Each pivot pin on our snow plough has to be kept from turning and from sliding out, by something a dealer can undo with one spanner. Design the keeper that is joined for good to the pin's head.

From the pin's axis: the pin has a spigot 12 mm across and 5 mm long, behind a 15.9 mm shoulder. The keeper lies flat on a 6 mm steel lug, which has an M6 tapped hole 39 mm from the axis. The bolt is M6 × 12 with a 14.2 mm flange. At two of the three pivots the keeper's bolted end reaches into a notch in the bodywork, whose upper edge is 40 mm above the axis.

The pin is 304 stainless steel. Two bushes press on the 16 mm pin with up to 8.3 kN in all, and friction tries to turn it. Salt water all winter. Make it for 900 a year.

Friction sets the load. With a coefficient of 0.15, 8.3 kN on an 8 mm radius gives 10 N m. At 39 mm that is 255 N on the bolt, so shape and welding matter more than strength.

I cut it from 6 mm S235 plate by laser, tumble it, and coat it after welding. The pin's shank is masked for that, as it has only 0.1 mm of play in its 16 mm bores. The thickness suits both fasteners. The 5 mm spigot stops 1 mm below the surface, which leaves a recess for a plug weld, and the 12 mm bolt still gets 6 mm of thread in the lug. The weld takes 309L filler: with plain steel wire it would be brittle on the stainless pin, and could crack.

The outline is two circles joined by tangents: 20 mm radius about the pin, 15 mm about the bolt. The large end backs the whole shoulder. The small end is wider than the bolt's flange all round, and passes 25 mm below the notch's upper edge. The holes are 12.2 mm for the spigot and 6.6 mm for the bolt.

CAD program (CadQuery, mm):

```python
"""Pivot flag. The plate that keeps a pin: welded to it, and held by one bolt."""

from math import acos, cos, sin
import cadquery as cq

CLEAR = {3: 3.4, 4: 4.5, 5: 5.5, 6: 6.6, 8: 9, 10: 11}  # clearance holes, ISO 273
PLATE = 6  # thickness of the flag, and of the lug under it
PIN_SPIGOT = (12, 5)
FLAG_R = 20
FLAG_END_R = 15
FLAG_REACH = 39

lean = acos((FLAG_R - FLAG_END_R) / FLAG_REACH)
big = (FLAG_R * cos(lean), FLAG_R * sin(lean))
small = (FLAG_REACH + FLAG_END_R * cos(lean), FLAG_END_R * sin(lean))

plate = (
    cq.Workplane("XY")
    .moveTo(*big)
    .threePointArc((-FLAG_R, 0), (big[0], -big[1]))
    .lineTo(small[0], -small[1])
    .threePointArc((FLAG_REACH + FLAG_END_R, 0), small)
    .close()
    .moveTo(0, 0)
    .circle(PIN_SPIGOT[0] / 2 + 0.1)
    .moveTo(FLAG_REACH, 0)
    .circle(CLEAR[6] / 2)
    .extrude(PLATE)
)

result = plate
```
